- Purpose: drive the three planet gears of a robot's shoulder reducer from the motor shaft.
- Datum: the motor's flange face.
- Motor pilot: 95 mm across, stands 4 mm proud of the flange face, round the shaft.
- Motor shaft: 19 mm, ends at 35 mm, M5 thread in the end. Its 6 mm key lies from 7 to 27 mm and stands 12 mm from the axis.
- Planet gears: module 1, 53 teeth, profile shift −0.3, 20° pressure angle, 33 mm from the shaft's axis, 120° apart. Their teeth lie from 56 to 63 mm.
- Beyond 64 mm the reducer has a 34 mm hole on the axis.
- Peak torque 11.4 N m, reversing; up to 2,870 rpm; grease.
- 300 pieces a year.

A centre distance of 33 mm at module 1 leaves 13 teeth. Uncorrected, so few would be undercut; a shift of +0.3 cures that and matches the planets' −0.3.

The gear has to bridge from the shaft to the planets, so it is 58 mm long. A 29 mm sleeve grips the shaft, a 10.7 mm neck follows, and the last 10 mm carry the teeth. The neck lies just under the tooth root, so that the hob can run out over it.

A 5.5 mm hole runs through neck and teeth for one long M5 screw into the shaft's end. The hollow neck is the weakest section in twist: 11.4 N m on 224 mm³ is 51 MPa.

The steel is 16MnCr5, case-hardened for the reversing tooth load; the bore is ground after hardening.

The model, in CadQuery:

```python
"""J2 input gear. z = 0 is its open end, 5 mm in front of the motor's flange face; +z points to the planets."""

import math
import cadquery as cq

LEAD_IN = 0.5
MODULE = 1
SUN_TEETH = 13
SUN_SHIFT = 0.3
BACKLASH = 0.06
GEAR_GAP, GEAR_SLEEVE, GEAR_LENGTH, SUN_WIDTH = 5, 33, 58, 10
SHAFT, SHAFT_LENGTH, KEY = 19, 35, 6
SCREW_CLEARANCE = 5.5
KEYWAY_LENGTH = 24


def polar(r, angle):
    return r * math.cos(math.radians(angle)), r * math.sin(math.radians(angle))


def tooth_angle(module, teeth, r, shift=0.0, backlash=BACKLASH):
    """Half the angle of a 20 degree involute tooth at radius r, in degrees."""
    pressure, pitch_r = math.radians(20), module * teeth / 2
    at_r = math.acos(min(1, pitch_r * math.cos(pressure) / r))
    thickness = module * (math.pi / 2 + 2 * shift * math.tan(pressure)) - backlash
    return math.degrees(thickness / (2 * pitch_r) + math.tan(pressure) - pressure - math.tan(at_r) + at_r)


bore, hole, floor = SHAFT / 2, SCREW_CLEARANCE / 2, SHAFT_LENGTH - GEAR_GAP
keyway_top = SHAFT / 2 + KEY / 2 - 0.2
sleeve, relief = bore + 5, keyway_top + 0.6
root, tip = MODULE * (SUN_TEETH / 2 - 1.25 + SUN_SHIFT), MODULE * (SUN_TEETH / 2 + 1 + SUN_SHIFT)
start = max(root, MODULE * SUN_TEETH / 2 * math.cos(math.radians(20)))
middle = (start + tip) / 2
neck = root - 0.2
waist = 3  # chamfer at the end of the sleeve

body = (
    cq.Workplane("XZ")
    .polyline([
        (bore, LEAD_IN), (bore + LEAD_IN, 0), (sleeve - LEAD_IN, 0), (sleeve, LEAD_IN),
        (sleeve, GEAR_SLEEVE - waist), (sleeve - waist, GEAR_SLEEVE), (neck, GEAR_SLEEVE),
        (neck, GEAR_LENGTH - SUN_WIDTH), (tip, GEAR_LENGTH - SUN_WIDTH),
        (tip, GEAR_LENGTH - LEAD_IN), (tip - LEAD_IN, GEAR_LENGTH),
        (hole, GEAR_LENGTH), (hole, floor),
        (bore, floor), (bore, KEYWAY_LENGTH + 3), (relief, KEYWAY_LENGTH + 3),
        (relief, KEYWAY_LENGTH), (bore, KEYWAY_LENGTH),
    ])
    .close()
    .revolve(360, (0, 0, 0), (0, 1, 0))
)


def flank(r, side, n):
    return polar(r, 360 * n / SUN_TEETH + side * tooth_angle(MODULE, SUN_TEETH, r, SUN_SHIFT))


# Everything around the teeth
spaces = cq.Workplane("XY", origin=(0, 0, GEAR_LENGTH - SUN_WIDTH)).circle(MODULE * SUN_TEETH)
for k in range(SUN_TEETH):
    foot = flank(root, -1, k)
    spaces = spaces.lineTo(*foot) if k else spaces.moveTo(*foot)
    spaces = (
        spaces.lineTo(*flank(start, -1, k))
        .threePointArc(flank(middle, -1, k), flank(tip, -1, k))
        .lineTo(*flank(tip, 1, k))
        .threePointArc(flank(middle, 1, k), flank(start, 1, k))
        .lineTo(*flank(root, 1, k))
    )
spaces = spaces.close().extrude(SUN_WIDTH)

keyway = cq.Workplane("XY").box(keyway_top, KEY, KEYWAY_LENGTH + 1, centered=(False, True, False))

result = body.cut(spaces).cut(keyway)
```
